A drone's two-blade propeller needs a hub that stands on the motor and lets both blades fold. Measured from the motor's top face and axis, a 12 mm spigot stands 4 mm high, and four M4 threads lie on a 26 mm circle at 45° to the blades. The blades pivot on 6 mm shoulder screws, 38 mm to either side. Each root stack is 12 mm high, starts 33 mm up, and is closed from above by a separate plate on the same four screws. The blades' shanks are 24 mm wide and must fold by at least 90° either way, then meet a stop. Near the root their trailing edges hang 31 mm below the middle of the stack, and should stay above the motor. At 3,400 rpm each blade pulls with about 1.8 kN, half of it on the hub. Peak torque is 6.5 N m. We build 240 a year, and every gram spins.

Two reamed pivot holes and a centring bore decide how well the propeller balances, so the hub is milled from 6061-T6, from above and then from below.

A stem of 50 × 28 mm lifts the jaw, which leaves the blades' trailing edges 8 mm above the motor. The jaw is 4 mm thick and rounded to 11 mm at its ends. Half of a blade's pull, 900 N, bears on 6 × 4 mm, or 38 MPa.

On the jaw stands a block, 48 × 28 × 12 mm, which sets the gap for the roots and carries the top plate. Its corners are rounded to 4 mm. A folded shank meets such a corner at 99°, so no separate stop is needed.

Three pockets from above, one of 18 mm and two of 13 mm, lighten block and stem down to a 5 mm floor. Between them 1 mm of wall remains.

The model, in build123d:

```python
"""Propeller hub."""

from math import asin, cos, degrees, radians, sin
from build123d import *

def sind(angle):
    return sin(radians(angle))


def cosd(angle):
    return cos(radians(angle))


def polar(r, angle):
    return r * cosd(angle), r * sind(angle)


CLEAR = {3: 3.4, 4: 4.5, 5: 5.5}  # clearance holes by thread
LEAD = 0.5  # lead-in chamfers
SPIGOT_D = 12
SPIGOT_H = 4
HUB_SCREWS = [polar(13, a) for a in range(45, 360, 90)]
PIVOT_R, PIVOT_D, JAW_T, JAW_GAP, STEM_H = 38, 6, 4, 12, 29
HUB_END_R, HUB_HALF, STEM_L, STEM_W, STEM_R = 11, 17, 50, 28, 12
BLOCK_HALF = 24
BLOCK_W = 28
BLOCK_R = 4
HUB_POCKETS = [(0, 18), (-16.5, 13), (16.5, 13)]  # lightening holes in the stem: place and size
LOW = (Align.CENTER, Align.CENTER, Align.MIN)
Z = Vector(0, 0, 1)


def hole(at, along, d, depth, lead=0):
    """Sinks a hole into the piece that is being built, with a lead-in at its mouth."""
    with Locations(Plane(at, z_dir=along)):
        Cylinder(d / 2, depth, align=LOW, mode=Mode.SUBTRACT)
        if lead:
            Cone(d / 2 + lead, d / 2, lead, align=LOW, mode=Mode.SUBTRACT)


def hub_outline():
    """A lens: two long arcs that run into the round ends."""
    flank = (PIVOT_R**2 + HUB_HALF**2 - HUB_END_R**2 - 2 * HUB_END_R * (HUB_HALF - HUB_END_R)) / (2 * (HUB_HALF - HUB_END_R)) + HUB_END_R
    angle = degrees(asin(PIVOT_R / (flank - HUB_END_R)))
    x, y = PIVOT_R + HUB_END_R * sind(angle), HUB_END_R * cosd(angle)
    with BuildSketch() as lens:
        with BuildLine():
            for s in (1, -1):
                ThreePointArc((-x, s * y), (0, s * HUB_HALF), (x, s * y))
                ThreePointArc((s * x, y), (s * (PIVOT_R + HUB_END_R), 0), (s * x, -y))
        make_face()
    return lens.sketch


def hub_holes(z, depth):
    for x, y in HUB_SCREWS:
        hole((x, y, z), -Z, CLEAR[4], depth)
    for x in (PIVOT_R, -PIVOT_R):
        hole((x, 0, z), -Z, PIVOT_D, depth)


HUB_H, HUB_SEAT = STEM_H + JAW_T + JAW_GAP, SPIGOT_H + 1

with BuildPart() as hub:
    with BuildSketch():
        RectangleRounded(STEM_L, STEM_W, STEM_R)
    extrude(amount=STEM_H)
    extrude(hub_outline().moved(Pos(0, 0, STEM_H)), amount=JAW_T)
    with BuildSketch(Plane.XY.offset(STEM_H + JAW_T)):
        RectangleRounded(2 * BLOCK_HALF, BLOCK_W, BLOCK_R)
    extrude(amount=JAW_GAP)
    for x, d in HUB_POCKETS:
        hole((x, 0, HUB_H), -Z, d, HUB_H - HUB_SEAT)
    hole((0, 0, 0), Z, SPIGOT_D, HUB_SEAT, LEAD)
    hub_holes(HUB_H, HUB_H)

result = hub.part
```
